- Inside a robot's base, a wiring harness is plugged in by hand during assembly. This part holds the six sockets.
- Places are (x, z) in mm, from the base's centre line and the table.
- It is screwed to four posts with M4 threads at (±50, 26) and (±50, 58).
- Sockets snap in from the wires' side and are made for 2 mm sheet. Bodies: four of 12 x 12, one of 16 x 12, one of 20 x 9 (width x height). Each has a flange that stands 2 mm out at left and right.
- Their arrangement is free, but fingers must reach each latch, on the plug's upper side.
- Room: x ±57, z 10 to 80.
- Load: the push and pull of one plug at a time. Dry, indoors.
- 3,000 a year.

The sockets' snaps set the thickness, so this is a flat 2 mm sheet of steel DC01, laser cut, tumbled and zinc plated. It needs no bends: the four posts hold it close to its corners.

At 110 x 44 mm it reaches 5 mm past the posts' centres at the sides and 6 mm above and below. That leaves 2 mm to the room's limit on each side.

The sockets stand in two rows, at z 30 and 52. The four equal ones fill the left half, at x -35 and -14, and the two wider ones the right. Neighbours in a row have at least 8.8 mm of sheet between their windows, enough for both flanges. Between the rows 9.8 mm or more stays free for a finger on the lower latches.

Each window is 0.2 mm larger than its socket, with 0.3 mm corners, so that the square bodies enter. The post holes are 4.5 mm.

CAD program (OpenSCAD, mm):

```openscad
// Plug panel, drawn lying flat: z, the height above the table, runs along y here, and the plugs' side is up.

$fn = 96;

CLEAR_4 = 4.5;
SHEET_T = 2;
PLATE_CORNER = 3;
PLUG_PANEL = [110, 44];
PLUG_PANEL_Z = 42;
PLUG_POSTS = [for (x = [-50, 50], z = [26, 58]) [x, z]];
// [at, size]
COUPLINGS = [
    [[-35, 30], [12, 12]],  // Shoulder
    [[-14, 30], [12, 12]],  // Elbow
    [[-35, 52], [12, 12]],  // Lift
    [[-14, 52], [12, 12]],  // Roll
    [[9, 30], [16, 12]],    // Brake
    [[11, 52], [20, 9]],    // User
];
COUPLING_PLAY = 0.2;
COUPLING_CORNER = 0.3;

eps = 0.01;

module rounded_rectangle(size, r) {
    offset(r = r)
        square([size.x - 2 * r, size.y - 2 * r], center = true);
}

module plug_panel_cutouts() {
    for (post = PLUG_POSTS)
        translate(post)
            circle(d = CLEAR_4);
    for (coupling = COUPLINGS)
        translate(coupling[0])
            rounded_rectangle([for (side = coupling[1]) side + COUPLING_PLAY], COUPLING_CORNER);
}

difference() {
    linear_extrude(SHEET_T)
        translate([0, PLUG_PANEL_Z])
            rounded_rectangle(PLUG_PANEL, PLATE_CORNER);
    translate([0, 0, -eps])
        linear_extrude(SHEET_T + 2 * eps)
            plug_panel_cutouts();
}
```
